- Job: a turning sieve in an open liquid channel. Across the stream it holds 8 mm beads and passes 2.5 mm ones; turned 90° it lets all pass.
- Datum: channel floor, on the swivel axis.
- Post: 13.3 mm across from 4 to 10 mm up, tapering to 10.5 mm at 20 mm, with a flat shoulder at 54 mm. Above it stands a 7 mm neck with an R1 blend.
- Cap on the neck: a 10.2 mm hub with its underside at 58.8 mm, and a plate above it at 61.8 mm.
- Banks: 43 mm from the axis, with 0.25 mm ridges. The post's foot reaches 2 mm up.
- Liquid: 55 mm deep, water-based.
- Drive: two steel rods, 1.6 × 29 mm, lying along the sieve 23.5 mm either side of the axis, centred 5.1 mm up. Up to 6 mN m.
- Printing holds 0.25 mm.
- The surface should show fine writing tracks.
- 20 a year.

The sieve must leave no gap that an 8 mm bead can use, yet turn freely on a post with 0.25 mm errors. It is one resin print, made head down so that the bore comes out round and the thrust face needs no supports.

Two wings span 80 mm, which leaves 3 mm to each bank before ridges and play. Each has 3 × 6 pores of 6.5 mm square. The wings are 57 mm tall and hang 4 mm over the floor, so they end 6 mm above the liquid.

The sleeve touches the post only at two places: a 14 mm bore over the lowest 6 mm, and a 7.7 mm land at the neck. Each has 0.7 mm of play, which leaves 0.2 mm if both parts are 0.25 mm off. The land rests on the shoulder, and its 0.7 mm chamfer clears the blend while the sleeve is centred. Pushed to one side, the land's corner meets the steep part of the blend 0.05 mm before it would reach the neck. That takes 0.1 mm of the play there, and leaves 0.1 mm at the worst, so the sieve still turns.

The 4 mm wing leaves 1.05 mm each side of a 1.9 mm rod groove. Thirty rings on the sleeve, 0.06 mm deep, are to give the tracks; a print must prove it.

The model, in build123d:

```python
"""Sieve rotor, on the swivel axis. Z = 0 is its lower end, 4 mm over the channel floor."""

from build123d import *

ON_BASE = (Align.CENTER, Align.CENTER, Align.MIN)
SPAN = 80
WING_H = 57
WING_T = 4
WING_EDGE_R = 0.7
WING_ROOT_R = 0.9
PORE = 6.5
PORE_CORNER_R = 0.6
PORE_EDGE = 0.2
PORE_COLUMNS, PORE_ROWS = 3, 6
PORE_PITCH_X, PORE_PITCH_Z = 9.9, 8.8
FIRST_COLUMN_X = 13.5
BOTTOM_RAIL = 3
SLEEVE_D = 16
SLEEVE_BORE = 11.5
SLEEVE_RINGS = 30
RIPPLE = 0.03  # half the depth of the writing tracks on the sleeve
JOURNAL_BORE, JOURNAL_H, FLARE_H = 14, 6, 10  # the bore widens to the lower journal
LAND_Z, LAND_H = 50, 4  # the rotor hangs by this land on the post's shoulder
LAND_CHAMFER = 0.7  # clears the blend at the neck's root while the sleeve is centred
RUNNING_PLAY = 0.7  # on the diameter, at both journals
ROD_D, ROD_L = 1.6, 29
ROD_X = 23.5
ROD_PLAY = 0.3
NECK_D = 7


def ripples(start, end, ridges, height):
    """A row of tangent arcs from start to end, which begins and ends with a ridge on its left."""
    start, end, arcs = Vector(start), Vector(end), 2 * ridges - 1
    step = (end - start) / arcs
    for k in range(arcs):
        SagittaArc(start + step * k, start + step * (k + 1), -height if k % 2 else height)


core_r = SLEEVE_D / 2 - 2 * RIPPLE
journal_r, bore_r, land_r = JOURNAL_BORE / 2, SLEEVE_BORE / 2, (NECK_D + RUNNING_PLAY) / 2
field_x = FIRST_COLUMN_X + (PORE_COLUMNS - 1) * PORE_PITCH_X / 2
field_z = BOTTOM_RAIL + PORE / 2 + (PORE_ROWS - 1) * PORE_PITCH_Z / 2
with BuildPart() as rotor:
    # Sleeve and both wings, with soft edges
    with BuildSketch() as plan:
        Circle(core_r)
        Rectangle(SPAN, WING_T)
        fillet([v for v in plan.vertices() if abs(v.X) < core_r and abs(v.Y) > WING_T / 4], WING_ROOT_R)
        fillet([v for v in plan.vertices() if abs(v.X) > field_x], WING_ROOT_R)
    extrude(amount=WING_H)
    ends = rotor.faces().filter_by(Plane.XY)
    fillet(ends.edges(), WING_EDGE_R)

    # Pores, with their edges broken
    with BuildSketch(Plane.XZ):
        with Locations((-field_x, field_z), (field_x, field_z)):
            with GridLocations(PORE_PITCH_X, PORE_PITCH_Z, PORE_COLUMNS, PORE_ROWS):
                RectangleRounded(PORE, PORE, PORE_CORNER_R)
    extrude(amount=WING_T, both=True, mode=Mode.SUBTRACT)
    mouths = [wire for face in rotor.faces().filter_by(Plane.XZ) for wire in face.inner_wires()]
    chamfer([edge for wire in mouths for edge in wire.edges()], PORE_EDGE)

    # Fine rings on the sleeve
    with BuildSketch(Plane.XZ):
        with BuildLine():
            low, high = (SLEEVE_D / 2, 2 * WING_EDGE_R), (SLEEVE_D / 2, WING_H - 2 * WING_EDGE_R)
            ripples(high, low, SLEEVE_RINGS, RIPPLE)
            root_r = core_r - RIPPLE
            Polyline(low, (root_r, WING_EDGE_R), (0, WING_EDGE_R), (0, WING_H - WING_EDGE_R), (root_r, WING_H - WING_EDGE_R), high)
        make_face()
    revolve(axis=Axis.Z)

    # Bore, with the land near its top
    with BuildSketch(Plane.XZ):
        Polygon((0, 0), (journal_r, 0), (journal_r, JOURNAL_H), (bore_r, JOURNAL_H + FLARE_H), (bore_r, LAND_Z),
                (land_r + LAND_CHAMFER, LAND_Z), (land_r, LAND_Z + LAND_CHAMFER), (land_r, LAND_Z + LAND_H),
                (bore_r, LAND_Z + LAND_H), (bore_r, WING_H), (0, WING_H), align=None)
    revolve(axis=Axis.Z, mode=Mode.SUBTRACT)

    # Grooves for the flux rods
    with Locations((-ROD_X, 0), (ROD_X, 0)):
        Box(ROD_L + 2 * ROD_PLAY, ROD_D + ROD_PLAY, ROD_D + ROD_PLAY, align=ON_BASE, mode=Mode.SUBTRACT)

result = rotor.part
```
